Under the bed of a laser cutter, a four-sided funnel guides hot scrap and slag into a drawer, and this piece closes its front. Measured from the rear face of the front bed beam, the machine's centre plane and the outlet's height, its upper edge meets the beam 195 up, between two walls 1424 apart. Its lower edge lies 284 back at height 0 and is 320 wide. The two side pieces meet it along the straight lines between those corners, and all joints must keep fume in. It carries only falling offcuts and dust, and 300 are needed a year.

The corners fix a slope of 195 in 283, about 35°, which is steep enough for steel offcuts to slide on painted steel. What remains is to make the slope cheaply and let it fit without trimming.

I cut it by laser from 1.5 mm DC01 as a flat trapezoid, 1423 wide above, 320 below and 344 along the slope. It weighs 3.5 kg. It has no flanges: its upper and slanted edges are welded to the neighbours, which also stiffen it, only the short lower edge stays free, and a flange along the slanted corners would need an odd bend angle.

The edges are cut square to the sheet, so the underside of a sloping plate reaches further forward than its upper face. I therefore set the upper face's edge 0.9 back from the beam. The lower corner then clears the beam by 0.05, close enough to weld. Powder coat follows welding.

CAD program (FreeCAD, mm):

```python
"""Hopper front, drawn lying flat: the origin is the middle of its upper edge, x runs along that edge and y down the slope.

The upper face is z = 0, with the metal below it. The sizes that follow count y from the machine's front and z from the floor.
"""

import math
import FreeCAD as App
import Part
from FreeCAD import Vector

THIN = 1.5
MOUTH = 712  # half the distance between the two walls
POST = (60, 40, 3)
BED_YS = (76, 1150)
HOPPER_Y = (BED_YS[0] + POST[1] / 2, BED_YS[1] - POST[1] / 2)
HOPPER_Z, OUTLET_Z, OUTLET_HALF, OUTLET_Y = 690, 495, 160, (380, 850)  # front and rear slope 35 degrees


def hopper_corners():
    """Mouth and outlet of the funnel, front left first. The mouth stands in by what the sheets lean out below it."""
    drop = HOPPER_Z - OUTLET_Z
    lean = lambda run: THIN * math.sin(math.atan2(drop, run)) + 0.05
    x = MOUTH - lean(MOUTH - OUTLET_HALF)
    y0 = HOPPER_Y[0] + lean(OUTLET_Y[0] - HOPPER_Y[0])
    y1 = HOPPER_Y[1] - lean(HOPPER_Y[1] - OUTLET_Y[1])
    mouth = [Vector(u * x, y, HOPPER_Z) for u, y in ((-1, y0), (1, y0), (1, y1), (-1, y1))]
    outlet = [Vector(u * OUTLET_HALF, OUTLET_Y[k], OUTLET_Z) for u, k in ((-1, 0), (1, 0), (1, 1), (-1, 1))]
    return mouth, outlet


def make_hopper_front():
    mouth, outlet = hopper_corners()
    slope = math.hypot(outlet[0].y - mouth[0].y, outlet[0].z - mouth[0].z)
    corners = [
        Vector(mouth[0].x, 0, -THIN),
        Vector(mouth[1].x, 0, -THIN),
        Vector(outlet[1].x, slope, -THIN),
        Vector(outlet[0].x, slope, -THIN),
    ]
    face = Part.Face(Part.makePolygon(corners + corners[:1]))
    return face.extrude(Vector(0, 0, THIN))


result = make_hopper_front()
Part.show(result)
```
